Both arms of a packing robot meet at this piece, which carries the tool. The datum is midway between the forearm pivots, x along the stroke and z up. Four studs with M10 tails, 14 long, carry the forearm rods' joints at x = ±20, y = ±72, z = 0: each joint is 14 wide, on a stud collar 5 long, and pulls up to 400 N. Levelling rods end in joints 14 wide with 26 mm eyes at (±80, 0, -26), on 10 mm pins that need 36 mm of width and a 13 mm sliding bush. They swing from 3° inboard of upright to 67° outboard, with a nut 29 mm from the pin. The tool has a 56 mm spigot, four M6 on a 55 square and a 6 mm dowel at x = 35; it may be of any width. 300 a year, as light as possible.

Every pivot has to sit within 0.05 mm of its place or the tool tilts, so I mill the platform from one block of 6061.

A wide tool must clear the levelling eyes, which reach down to -39. The tool face is therefore a pad of 84 x 68 that ends at -41. A bored 56 mm opening centres the tool, and M6 threads from above as well leave room for clips.

The body is 120 deep, so the studs' 5 mm collars bring the joints to ±72. Their threads run out into slots at y = ±40, which gives 15 mm of thread and takes out weight. Pockets and an arch on each side lighten the rest.

Two wings end in lugs 36 thick with a 14.3 mm slot. The joint lies against one cheek, and the bush slides through the other to clamp it, so 0.3 mm of slack does no harm. The wings slope down to stay under the rods' nuts.

CAD program (CadQuery, mm):

```python
"""Platform. A tool of any width lies on the pad, on four M6. The bored opening centres it, and a dowel clocks it."""

import cadquery as cq

WRIST_X = 20
LEVEL_PIN = (60, -26)  # outboard and up, from the forearm pivot (the wrist)
WRIST_Z = 41  # the tool face is the lowest point
PITCH = {3: 0.5, 4: 0.7, 5: 0.8, 6: 1, 8: 1.25, 10: 1.5}
TAP_DRILL = {3: 2.5, 4: 3.3, 5: 4.2, 6: 5, 8: 6.8, 10: 8.5}
DOWEL_D = 6
DOWEL_DEEP = 8
CRANK_T = 36
PIN_D = 10
BALL_W = 14
EYE_PLAY = 0.3  # in a slot the ball lies on one cheek, and a bush slides through the other to clamp it
EYE_SLOT = BALL_W + EYE_PLAY
BUSH_D = 13
PLATFORM_TOP, PLATFORM_BOTTOM, PLATFORM_HALF, PLATFORM_FLAT = 10, -36, 60, 40
WING_X, WING_HALF, TIP_X, TIP_TOP, WING_SLOT_X, WING_SLOT_R = 70, 31, 93, -16, 62, 6.5
ARCH_Z, ARCH_TOP_X, ARCH_FOOT_X, ARCH_R, TOOL_FACE_HALF = -15, 40, 64, 9, 34
OPENING_D, TOOL_SQUARE = 56, 55
TOOL_THREAD = 12  # M6, from both faces
TOOL_FACE = -WRIST_Z  # the tool's spacer is a pad in one with the platform, and ends 2 below the levelling rods' eyes
TOOL_PAD_L, TOOL_PAD_R, TOOL_DOWEL = 84, 5, (35, 0)
WINDOW_Y, WINDOW_L, WINDOW_W = 40, 74, 10
WING_POCKET_X, WING_POCKET, WING_POCKET_ROOF = 51, (16, 56, 6.5), -6


def bore(part, face, points, diameter, depth):
    """A hole that runs down from each point on the face."""
    return part.copyWorkplane(face).pushPoints(points).hole(diameter, depth)


def drill_depth(size, thread):
    return thread + 3 * PITCH[size]


def tapped(part, face, points, size, thread):
    """A blind tapped hole that runs down from each point on the face."""
    part = bore(part, face, points, size, thread)
    return bore(part, face, points, TAP_DRILL[size], drill_depth(size, thread))


def reamed(part, face, points, diameter, depth):
    """A blind reamed hole that runs down from each point on the face."""
    part = bore(part, face, points, diameter, depth)
    return bore(part, face, points, round(diameter - 0.2, 1), depth + 1)


LUG_X, LUG_Z = WRIST_X + LEVEL_PIN[0], LEVEL_PIN[1]
TOOL_HOLES = [(i * TOOL_SQUARE / 2, k * TOOL_SQUARE / 2) for i in (-1, 1) for k in (-1, 1)]


def mirrored(points):
    return points + [(-x, y) for x, y in points[::-1]]


def platform_side():
    points = mirrored([(TIP_X, PLATFORM_BOTTOM), (TIP_X, TIP_TOP), (PLATFORM_FLAT, PLATFORM_TOP)])
    return cq.Workplane("XZ").polyline(points).close().extrude(PLATFORM_HALF, both=True)


def platform_plan():
    quarter = [(TIP_X, WING_HALF), (WING_X, WING_HALF), (PLATFORM_FLAT, PLATFORM_HALF)]
    points = mirrored([(x, -y) for x, y in quarter[::-1]] + quarter)
    slots = (
        cq.Workplane("XY")
        .pushPoints([(i * TIP_X, -EYE_PLAY / 2) for i in (-1, 1)])
        .box(2 * (TIP_X - WING_SLOT_X), EYE_SLOT, 4 * PLATFORM_HALF)
        .edges("|Z")
        .fillet(WING_SLOT_R)
    )
    return cq.Workplane("XY").polyline(points).close().extrude(2 * PLATFORM_HALF, both=True).cut(slots)


def platform_arch():
    return (
        cq.Workplane("XZ", origin=(0, -TOOL_FACE_HALF, 0))
        .polyline(mirrored([(ARCH_FOOT_X, PLATFORM_BOTTOM), (ARCH_TOP_X, ARCH_Z)]))
        .close()
        .extrude(PLATFORM_HALF)
        .edges("|Y and >Z")
        .fillet(ARCH_R)
    )


def tool_pad():
    return (
        cq.Workplane("XY", origin=(0, 0, TOOL_FACE))
        .rect(TOOL_PAD_L, 2 * TOOL_FACE_HALF)
        .extrude(PLATFORM_BOTTOM - TOOL_FACE)
        .edges("|Z")
        .fillet(TOOL_PAD_R)
    )


arch = platform_arch()
wing_sides = (
    cq.Workplane("XY")
    .rarray(2 * TIP_X, CRANK_T + WING_HALF, 2, 2)
    .box(2 * (TIP_X - WING_X), WING_HALF, 2 * PLATFORM_HALF)
)
opening = cq.Workplane("XY").circle(OPENING_D / 2).extrude(PLATFORM_HALF, both=True)
windows = (
    cq.Workplane("XY")
    .pushPoints([(0, WINDOW_Y), (0, -WINDOW_Y)])
    .slot2D(WINDOW_L, WINDOW_W)
    .extrude(PLATFORM_HALF, both=True)
)
pocket_l, pocket_w, pocket_r = WING_POCKET
wing_pockets = (
    cq.Workplane("XY", origin=(0, 0, PLATFORM_BOTTOM))
    .pushPoints([(WING_POCKET_X, 0), (-WING_POCKET_X, 0)])
    .rect(pocket_l, pocket_w)
    .extrude(WING_POCKET_ROOF - PLATFORM_BOTTOM)
    .edges("|Z")
    .fillet(pocket_r)
)

platform = (
    platform_side()
    .intersect(platform_plan())
    .cut(arch)
    .cut(arch.mirror("XZ"))
    .cut(wing_sides)
    .union(tool_pad())
    .cut(opening)
    .cut(windows)
    .cut(wing_pockets)
)

top = cq.Workplane("XY", origin=(0, 0, PLATFORM_TOP))
tool_face = cq.Workplane(cq.Plane(origin=(0, 0, TOOL_FACE), xDir=(1, 0, 0), normal=(0, 0, -1)))
for face in (top, tool_face):
    platform = tapped(platform, face, TOOL_HOLES, 6, TOOL_THREAD)
platform = reamed(platform, tool_face, [TOOL_DOWEL], DOWEL_D, DOWEL_DEEP)

for k in (-1, 1):
    side = cq.Workplane(cq.Plane(origin=(0, k * PLATFORM_HALF, 0), xDir=(1, 0, 0), normal=(0, k, 0)))
    platform = bore(platform, side, [(-WRIST_X, 0), (WRIST_X, 0)], PIN_D, PLATFORM_HALF - WINDOW_Y)

platform = (
    platform.copyWorkplane(cq.Workplane("XZ", origin=(0, -CRANK_T / 2, 0)))
    .pushPoints([(i * LUG_X, LUG_Z) for i in (-1, 1)])
    .cboreHole(PIN_D, BUSH_D, CRANK_T / 2)
)

result = platform
```
